Design the fixed foot of a palletizing arm, 400 a year, for wet, dusty plants. From the centre of its underside, front at -y, eight M24 bolts lie on radius 460, 8° either side of the diagonals, with 20 mm pins at 45° and 225°; at height 205 sits a 380 mm gearbox rim with 16 M16 threads on radius 100, an 8 mm oil port at radius 180 in front and a 146 mm cable flange, while its 410 mm case turns above height 225. At height 226 stand a 25 mm stop pin at (0, 366) and 50 mm buffers with M10 studs at (±69.4, 347.5), under a cover at height 330 (M12 at (±98, 385), 12 mm pins at (±46, 387)); a 204 × 170 mm panel on six M6 (x = ±92, 70 mm apart, the middle pair at height 119) closes the rear, a cable clamp hangs inside at (0, 180) and height 106 on M8 at x = ±31, an M8 screw at (98, 254) and height 216 takes the control cabinet's earth wire, 125 × 50 mm forks enter at x = ±230, and it bears 23 kN m tilting, 12.25 kN m turning.

This shape combines a cone, a cable way, two fork tunnels and a stop tower, so I cast it in ductile iron with sand cores. At 400 a year a pattern pays and a weldment of so many pieces doesn't.

The bolts are lightly loaded: four on one side, on average 322 mm from the centre, take 23 / (4 x 0.644) = 8.9 kN each. The arm turns, so the worst tilt is over a corner: the two bolts there, 911 mm from the opposite pair, take 23 / (2 x 0.911) = 12.6 kN each, still little for an M24. Only the four corner feet are faced underneath, not the whole underside.

The gearbox rim drops 16 mm into a bored seat. Its screws come from the hollow underside, with 30 mm of iron under their heads. A 160 mm opening passes the cable flange. Above the seat, a 418 mm bore leaves the turning case 4 mm all round. This bore is a trough 11 mm deep. Without a drain, water in it stands 6 mm above the lower face of the gearbox's seal, which is at height 226, so a notch 10 mm wide is milled through the 13 mm rim in front, down to the trough's floor at height 221.

The fork tunnels are 70 mm high, enough for a 50 mm fork. The tower is open toward the axis, so the stop lever can swing, and its top is milled for the cover. The oil port leads to a plug in the front.

The model, in build123d:

```python
"""Base."""

import functools
import math
from collections import namedtuple
from types import SimpleNamespace as Sizes
from build123d import *

DRAFT = 2  # on all castings
CUT = Mode.SUBTRACT
PITCH = {3: 0.5, 4: 0.7, 5: 0.8, 6: 1, 8: 1.25, 10: 1.5, 12: 1.75, 16: 2, 20: 2.5, 24: 3}
CLEAR = {3: 3.4, 4: 4.5, 5: 5.5, 6: 6.6, 8: 9, 10: 11, 12: 13.5, 16: 17.5, 20: 22, 24: 25}


def polar(r, angle, about=(0, 0)):
    return (about[0] + r * math.cos(math.radians(angle)), about[1] + r * math.sin(math.radians(angle)))


def ring(r, count, start=0, about=(0, 0)):
    return [polar(r, start + 360 * k / count, about) for k in range(count)]


def grid(xs, ys):
    return [(x, y) for x in xs for y in ys]


def oblong(x0, x1, y0, y1, r=0):
    return [(x0, y0, r), (x1, y0, r), (x1, y1, r), (x0, y1, r)]


def up(z, at=(0, 0)):
    """A face at height z that looks along +Z."""
    return Plane((*at, z), (1, 0, 0), (0, 0, 1))


def down(z, at=(0, 0)):
    """A face at height z that looks along -Z; its y runs against the piece's."""
    return Plane((*at, z), (1, 0, 0), (0, 0, -1))


def facing(origin, normal, x_dir=None):
    return Plane(origin, x_dir or ((0, 1, 0) if abs(normal[0]) == 1 else (1, 0, 0)), normal)


def outline(points, at=Plane.XY):
    """A closed sketch through (x, y) or (x, y, corner radius)."""
    if sum(p[0] * q[1] - p[1] * q[0] for p, q in zip(points, [*points[1:], points[0]])) < 0:
        points = points[::-1]
    spots, corners = [Vector(*p[:2]) for p in points], []
    for k, p in enumerate(spots):
        r = points[k][2] if len(points[k]) > 2 else 0
        a, b = (spots[k - 1] - p).normalized(), (spots[(k + 1) % len(spots)] - p).normalized()
        half = math.radians(a.get_angle(b)) / 2
        leg = r / math.tan(half)
        corners.append((p + a * leg, p + (a + b).normalized() * (r / math.sin(half) - r), p + b * leg) if r else (p,))
    edges = []
    for corner, after in zip(corners, corners[1:] + corners[:1]):
        if len(corner) == 3:
            edges.append(Edge.make_three_point_arc(*corner))
        if (after[0] - corner[-1]).length > 1e-6:
            edges.append(Edge.make_line(corner[-1], after[0]))
    return at * Face(Wire(edges))


def disc(d, at=Plane.XY, spot=(0, 0)):
    return at * Face(Wire.make_circle(d / 2, Plane((*spot, 0))))


def turned(profile, at=Plane.XY, mode=Mode.ADD):
    """Revolves (radius, height) about the normal of at."""
    return revolve(outline(profile, Plane(at.origin, at.x_dir, -at.y_dir)), Axis(at.origin, at.z_dir), mode=mode)


def raised(sketch, at, height, mode=Mode.ADD):
    """Extrudes an outline's points, or a diameter, from the face at."""
    return extrude(outline(sketch, at) if isinstance(sketch, list) else disc(sketch, at), height, dir=at.z_dir, mode=mode)


def lug(sketch, at, height, edge=0, draft=DRAFT):
    """A cast boss, pad or print: it narrows from the face at, and its far edge is rounded."""
    with BuildPart() as boss:
        extrude(outline(sketch) if isinstance(sketch, list) else disc(sketch), height, taper=draft)
        if edge:
            fillet(boss.faces().sort_by(Axis.Z)[-1].edges(), edge)
    return at.location * boss.part


def parted(sketch, z0, mid, z1, edge=0, at=(0, 0)):
    """A cast form that is drafted both ways from the parting at mid."""
    with BuildPart() as form:
        mid += 0.2
        add(lug(sketch, up(mid, at), z1 - mid, edge))
        add(lug(sketch, up(mid, at), mid - z0, edge).mirror(up(mid)))
    return form.part


Holes = namedtuple("Holes", "name face spots d depth kind sink pitch", defaults=("drill", None, None))
Seat = namedtuple("Seat", "name face d high bare lead span", defaults=(0, 0, 0))
CENTRE = [(0, 0)]
LEAD_IN = 0.8
EASY_PLAY = 0.12  # in the gearbox rim's seat, which centres no gear
SQUEEZED = 0.8  # what is left of a cord's or a gasket's thickness; they are drawn free


def hole_profile(holes):
    r, depth = holes.d / 2, holes.depth
    if holes.kind == "tap":
        pitch = holes.pitch or PITCH[holes.d]
        core, floor = r - pitch / 2, depth + 2 * pitch
        end = [(r, -depth), (core, -depth), (core, -floor), (0, -floor - 0.6 * core)]
    else:
        end = [(r, -depth), (0, -depth - 0.6 * r * (holes.kind in ("blind", "dowel")))]
    mouth = [(holes.sink[0] / 2, 0), (holes.sink[0] / 2, -holes.sink[1]), (r, -holes.sink[1])] if holes.sink else [(r, 0)]
    return [(0, 0), *mouth, *end]


def cutters(feature):
    if isinstance(feature, Holes):
        tool = turned(hole_profile(feature), mode=Mode.PRIVATE)
        return [feature.face.location * Pos(*spot) * tool for spot in feature.spots]
    r, lead, span = feature.d / 2, feature.lead, feature.span / 2
    if lead:
        return [turned([(0, 0), (r, 0), (r, lead - LEAD_IN), (r + LEAD_IN, lead), (0, lead)], feature.face, Mode.PRIVATE)]
    return [raised(oblong(-r - span, r + span, -r, r, r) if span else feature.d, feature.face, feature.high, Mode.PRIVATE)]


def machine(*features):
    """Cuts seats and patterns of holes into the piece that is being built."""
    add([tool for feature in features for tool in cutters(feature)], mode=CUT)


GEARS = {
    "A1": Sizes(case_r=205, flange_r=243, flange=(47, 75), carrier_r=190, bore_r=58, hub=30, bearing=24, disc=24, length=130,
                pins=60, pin_r=185, pin_d=12, throw=2.2, module=2.5, sun=63, planet=36, shift=0, width=16, crank=(30, 55),
                case_bolts=(20, 225, 16), carrier_bolts=(16, 100, 16), rated=4900),
    "A2": Sizes(case_r=160, flange_r=185, flange=(40, 68), carrier_r=146, bore_r=30, hub=22, bearing=20, disc=22.8, length=112,
                pins=40, pin_r=130, pin_d=12, throw=2.4, module=2, sun=12, planet=60, shift=0.3, width=14, crank=(30, 55),
                case_bolts=(24, 173, 12), carrier_bolts=(24, 135, 12), rated=5400),
    "A3": Sizes(case_r=134, flange_r=160, flange=(36, 60), carrier_r=118, bore_r=21, hub=22, bearing=18, disc=21.5, length=105,
                pins=40, pin_r=110, pin_d=10, throw=2, module=2, sun=11, planet=49, shift=0.4, width=12, crank=(25, 47),
                case_bolts=(16, 147, 12), carrier_bolts=(18, 92, 12), rated=4900),
    "A5": Sizes(case_r=84, flange_r=102, flange=(26, 44), carrier_r=70, bore_r=14, hub=18, bearing=12, disc=12, length=70,
                pins=40, pin_r=67, pin_d=6, throw=1.2, module=1.25, sun=13, planet=41, shift=0.3, width=10, crank=(15, 30),
                case_bolts=(12, 93, 8), carrier_bolts=(9, 41, 10), rated=1225),
    "A6": Sizes(case_r=105, flange_r=123, flange=(22, 38), carrier_r=92, bore_r=33.5, hub=16, bearing=12, disc=13, length=70,
                pins=52, pin_r=90, pin_d=6, throw=1.2, module=1.5, sun=56, planet=28, shift=0, width=10, crank=(15, 30),
                case_bolts=(12, 114, 8), carrier_bolts=(12, 62, 8), rated=980),
}


def bolt_ring(bolts):
    count, radius, _ = bolts
    return ring(radius, count, 180 / count)


def carrier_holes(axis, face, depth, sink=None):
    bolts = GEARS[axis].carrier_bolts
    return Holes(f"{axis} carrier screws", face, bolt_ring(bolts), CLEAR[bolts[2]], depth, "drill", sink)


DRAINS = {"A1": Sizes(r=180, angle=-90, d=8, o_ring=(10, 2)), "A6": Sizes(r=86, angle=120, d=5, o_ring=(6, 1.5))}


def drain_way(axis, z, depth):
    """The O-ring's seat and the hole under the gearbox's oil port, in the face at height z."""
    drain = DRAINS[axis]
    (bore, cord), spot = drain.o_ring, polar(drain.r, drain.angle)
    return [Seat("drain O-ring", up(z - SQUEEZED * cord, spot), bore + 2 * cord, SQUEEZED * cord), Holes("oil drain", up(z), [spot], drain.d, depth, "blind")]


def spun(face, angle):
    return Plane(face.location * Rot(0, 0, angle))


def stud_seat(name, face, d, thread, high):
    """A spot face and a thread for a buffer or an earth screw."""
    return [Seat(name, face, d, high), Holes(name, face, CENTRE, thread, 2 * thread - 2, "tap")]


STOCK = 3  # left on the castings' machined faces
FOOT_W = 830
FOOT_T = 28
BASE_H = 205
BASE_CONE = (432, 366, 192)  # radius at the foot, radius and height of the shoulder
BASE_SIDE = 328
TUNNEL = (140, 306, 104, 174)  # fork tunnels: x from, to, z from, to
TOWER_H = 330
STOP_PIN = (0, 366)
STOP_Z = 226
STOP_SWING = 39
STOP = Sizes(length=105, hub=20, tip=15, pin=25, spacer=6, arm=44, high=97, lug=335, buffer=50)
STOP_FLANK = STOP_SWING - math.degrees(math.asin((STOP.hub - STOP.tip) / STOP.length))  # the way that the swung lever's flank looks
STOP_BUFFER = polar(STOP.hub + STOP.buffer / 2, STOP_FLANK, polar(56, STOP_FLANK - 90, STOP_PIN))
A1_BUFFERS = [up(STOP_Z, (side * STOP_BUFFER[0], STOP_BUFFER[1])) for side in (-1, 1)]
STOP_POCKET = [(-140, 290, 4), (140, 290, 4), (140, 312, 4), (84, 332, 10), (6, 384, 6), (-6, 384, 6), (-84, 332, 10), (-140, 312, 4)]
ANCHORS = [polar(460, corner + side) for corner in (45, 135, 225, 315) for side in (-8, 8)]
DOWELS = [polar(460, 45), polar(460, 225)]
PANEL = Plane(Pos(0, FOOT_W / 2, -STOCK) * Rot(DRAFT - 90, 0, 0) * Pos(0, -122) * Rot(0, 0, 180))
PANEL_SCREWS = grid((-92, 92), (-70, 0, 70))
BASE_CLAMP = down(106, (0, 180))
BASE_EARTH = up(216, (98, 254))  # for the cabinet's 16 mm2 protective conductor
TRUNK = Sizes(length=84, width=24, half=26, screws=[(-31, 0), (31, 0)], bores=[(0, 39)])
BASE_ANCHORS = Holes("anchor bolts", up(FOOT_T + 2), ANCHORS, CLEAR[24], FOOT_T + 2, sink=(46, 3))
BASE_CARRIER = carrier_holes("A1", down(171), BASE_H - 171, (28, 4))
STOP_COVER_TAPS = Holes("stop cover screws", up(TOWER_H), grid((-98, 98), (385,)), 12, 22, "tap")
STOP_COVER_PINS = Holes("stop cover pins", up(TOWER_H), grid((-46, 46), (387,)), 12, 19, "dowel")
BASE_OIL = Holes("oil plug M16x1.5", facing((0, -226, 186), (0, -1, 0)), CENTRE, 16, 22, "tap", pitch=1.5)
BASE_UNDER = [*[Seat("foot", spun(down(0, polar(436, corner)), 90 - corner), 140, STOCK, span=220) for corner in (45, 135, 225, 315)], BASE_CARRIER]
BASE_TOP = [
    Seat("room for the case", up(221), 418, 12, bare=372),
    Seat("drain notch", spun(up(221, (0, -216)), 90), 10, 12, span=20),  # keeps water in that room below the gearbox's seal
    Seat("A1 carrier", up(BASE_H), 2 * GEARS["A1"].carrier_r + EASY_PLAY, 16, bare=156, lead=16),
    Seat("tower top", up(TOWER_H, (0, 360)), 108, STOCK, span=200),
    BASE_ANCHORS, STOP_COVER_TAPS, STOP_COVER_PINS, *drain_way("A1", BASE_H, 20),
    Holes("locating pins", up(FOOT_T + 2), DOWELS, 20.1, FOOT_T + 2, "ream"),
    *stud_seat("earth screw", BASE_EARTH, 26, 8, 5),
]
BASE_STOP = [Seat("stop spacer", up(STOP_Z, STOP_PIN), 40, 3), Holes("stop pin", up(STOP_Z), [STOP_PIN], STOP.pin, 25, "dowel"),
             *[feature for face in A1_BUFFERS for feature in stud_seat("A1 buffer", face, STOP.buffer + 1, 10, 3)]]
BASE_REAR = [Holes("panel screws", PANEL, PANEL_SCREWS, 6, 14, "tap"), Holes("trunk clamp screws", BASE_CLAMP, TRUNK.screws, 8, 16, "tap")]
BASE_FRONT = [BASE_OIL, Holes("oil drain", BASE_OIL.face, CENTRE, 10, 48, "blind")]


@functools.cache
def base_form():
    foot_r, top_r, top = BASE_CONE
    half = FOOT_W / 2
    corner = [(half - 5, 150, 200), (half, 215, 200), (half, 290, 50), (290, half, 50), (215, half, 200), (150, half - 5, 200)]
    plan = [(*polar(math.hypot(x, y), math.degrees(math.atan2(y, x)) + turn), r) for turn in (0, 90, 180, 270) for x, y, r in corner]
    with BuildPart() as form:
        turned([(0, 10), (foot_r + 6, 10), (top_r, top, 24), (0, top + 6)])
        flanks = [(-BASE_SIDE - 14, 0), (BASE_SIDE + 14, 0), (BASE_SIDE, top - 2, 20), (0, top + 30), (-BASE_SIDE, top - 2, 20)]
        extrude(outline(flanks, Plane.XZ), FOOT_W, both=True, mode=Mode.INTERSECT)
        extrude(outline([(-408, 0), (408, 0), (332, 230), (-332, 230)], Plane.YZ), FOOT_W, both=True, mode=Mode.INTERSECT)
        raised([(-100, 102, 16), (100, 102, 16), (124, 230), (-124, 230)], Plane.XZ.offset(150), 300, CUT)  # scoop
        turned([(0, 12), (230, 12), (222, 232, 3), (188, 232), (186, BASE_H + STOCK), (0, BASE_H + STOCK)])  # neck
        add(lug(plan, up(-STOCK), FOOT_T + STOCK + 2, 7))
        add(lug(oblong(-127, 127, 226, half, 14), up(-STOCK), 222, 5))  # connector housing
        with BuildPart() as tower:
            add(lug(oblong(-119, 119, 314, half - 8, 14), up(200), TOWER_H + STOCK - 200, 2))
            for room, spot in ((STOP_POCKET, (0, 0)), (2 * STOP.hub + 4, STOP_PIN), *((STOP.buffer + 2, tuple(face.origin)[:2]) for face in A1_BUFFERS)):
                add(lug(room, up(STOP_Z + 2, spot), 110, draft=-DRAFT), mode=CUT)
    return form.part


@functools.cache
def base_cores():
    """The hollow underside with the cable way from the connectors to the gearbox, A1, and the two fork tunnels."""
    x0, x1, z0, z1 = TUNNEL
    with BuildPart() as hollow:
        turned([(0, -60), (412, -60), (414, 0), (408, FOOT_T), (388, z0 - 14, 10), (0, z0 - 14)])
        add(parted(oblong(-324, 324, -366, 366, 20), -70, -STOCK, 120), mode=Mode.INTERSECT)
        for relief in (oblong(-450, 450, -205, 205, 10), oblong(-204, 204, -450, 450, 10)):
            add(parted(relief, -40, -STOCK, 9))
        add(lug(oblong(-128, 128, -190, 190, 120), up(60), 111, 6))
        turned([(0, 150), (82, 150), (78, 270), (0, 270)])
        add(lug(oblong(-124, 124, 60, 324, 30), up(62), 108, 6))
        raised(oblong(-76, 76, 56, 186, 16), facing((0, 150, 0), (0, -1, 0)), -290)
        raised(oblong(-46, 46, -18, 18, 8), BASE_CLAMP, -96, CUT)
    tunnels = []
    for side in (-1, 1):
        with BuildPart() as tunnel:
            mouth = [(side * (x0 + 12), z0, 16), (side * (x1 + 8), z0, 16), (side * x1, z1, 22), (side * x0, z1, 14)]
            extrude(outline(mouth, Plane.XZ), 404, both=True)
        tunnels.append(tunnel.part)
    return [hollow.part, *tunnels]


with BuildPart() as base:
    add(base_form())
    for core in base_cores():
        add(core, mode=CUT)
    machine(*BASE_UNDER, *BASE_TOP, *BASE_STOP, *BASE_REAR)
    for hole in BASE_FRONT:
        machine(hole)

result = base.part
```
